Please design the lower seat of the recline spring in an office chair. The spring is 52 mm outside and 33 mm inside, stands upright and presses down with up to 4.6 kN. Take its lower end as datum.

The force has to reach the top of a thrust ball bearing, 12 × 26 × 9 mm, whose upper face lies inside the spring, 28.5 mm above the datum. The bearing's upper ring stays still with your part, while its lower ring turns with the adjusting knob. The knob's boss comes up under the bearing and is 26.2 mm across at its widest. An M12 bolt passes through the middle, and its 16 mm shoulder comes down on your part's top to end the adjustment.

Around the spring's foot the knob leaves a space 53.8 mm across, with its floor 3.5 mm below the datum. Your part must not rub there. Indoor use, 20,000 a year.

The bearing sits higher than the spring's foot, so the part is a top hat: the spring pushes on the brim and the lid hangs on the bearing. Cold heading suits it. A C10C slug is extruded over a punch, its rim upset to the flange, the lid pierced and the piece zinc plated.

The flange is 52 mm wide and 3 mm thick, leaving 0.5 mm above the knob's floor and 0.9 mm at the side. The tube is 32.4 mm outside, which centres the spring with 0.6 mm of play, and 27 mm inside, which clears the knob's boss. Its 252 mm² carries 4.6 kN at 18 MPa.

Under the 3 mm lid the bore narrows to 26 mm for 4 mm of height. That locates the bearing's upper ring only; the lower ring turns in the wider bore. The 12.6 mm hole passes the M12 thread but not the bolt's 16 mm shoulder.

CAD program (FreeCAD, mm):

```python
"""Spring cup. The spring stands on its flange; the upper ring of the 51101 thrust bearing sits under its lid, and the lower ring runs clear.

The solid's z = 0 is the flange's underside, 3 mm below the spring's lower end.
KNOB_LOW, BOLT_END and the names in _Z are heights in the chair's tilt mechanism, which has its own origin.
"""

import FreeCAD as App
import Part
from FreeCAD import Vector

KNOB_LOW = -78
KNOB_WALL = 2.5
SPIGOT_D = 32.4
TILT_SPRING_D = 52
TENSION_PITCH = 1.75
TURNS_SOFT = 2
BOLT_END = -69
NUT_H = 10
NUT_NECK_H = 3
NUT_Z = BOLT_END + TURNS_SOFT * TENSION_PITCH
THRUST_D, THRUST_H, THRUST_Z = 26, 9, NUT_Z + NUT_H + NUT_NECK_H  # thrust ball bearing 51101
CUP_T, CUP_BORE, CUP_SEAT, CUP_HOLE, CUP_Z = 3, 27, 4, 12.6, KNOB_LOW + KNOB_WALL + 0.5
CUP_H = THRUST_Z + THRUST_H + CUP_T - CUP_Z


def ring_edge(shape, radius, z):
    """The circular edge of this radius at height z, in a list."""
    return [e for e in shape.Edges
            if isinstance(e.Curve, Part.Circle) and abs(e.Curve.Radius - radius) < 1e-3 and abs(e.Curve.Center.z - z) < 1e-3]


r, bore, hole, lid = SPIGOT_D / 2, CUP_BORE / 2, CUP_HOLE / 2, CUP_H - CUP_T
profile = [(bore, 0), (TILT_SPRING_D / 2, 0), (TILT_SPRING_D / 2, CUP_T), (r, CUP_T), (r, CUP_H), (hole, CUP_H), (hole, lid),
           (THRUST_D / 2, lid), (THRUST_D / 2, lid - CUP_SEAT), (bore, lid - CUP_SEAT - 1)]
wire = Part.makePolygon([Vector(x, 0, z) for x, z in profile + profile[:1]])
cup = Part.Face(wire).revolve(Vector(0, 0, 0), Vector(0, 0, 1), 360)
cup = cup.makeFillet(1, ring_edge(cup, bore, 0))
cup = cup.makeFillet(0.5, ring_edge(cup, TILT_SPRING_D / 2, 0))
cup = cup.makeFillet(0.5, ring_edge(cup, TILT_SPRING_D / 2, CUP_T))
cup = cup.makeFillet(0.8, ring_edge(cup, r, CUP_T))
cup = cup.makeFillet(2, ring_edge(cup, r, CUP_H))

result = cup
Part.show(result)
```
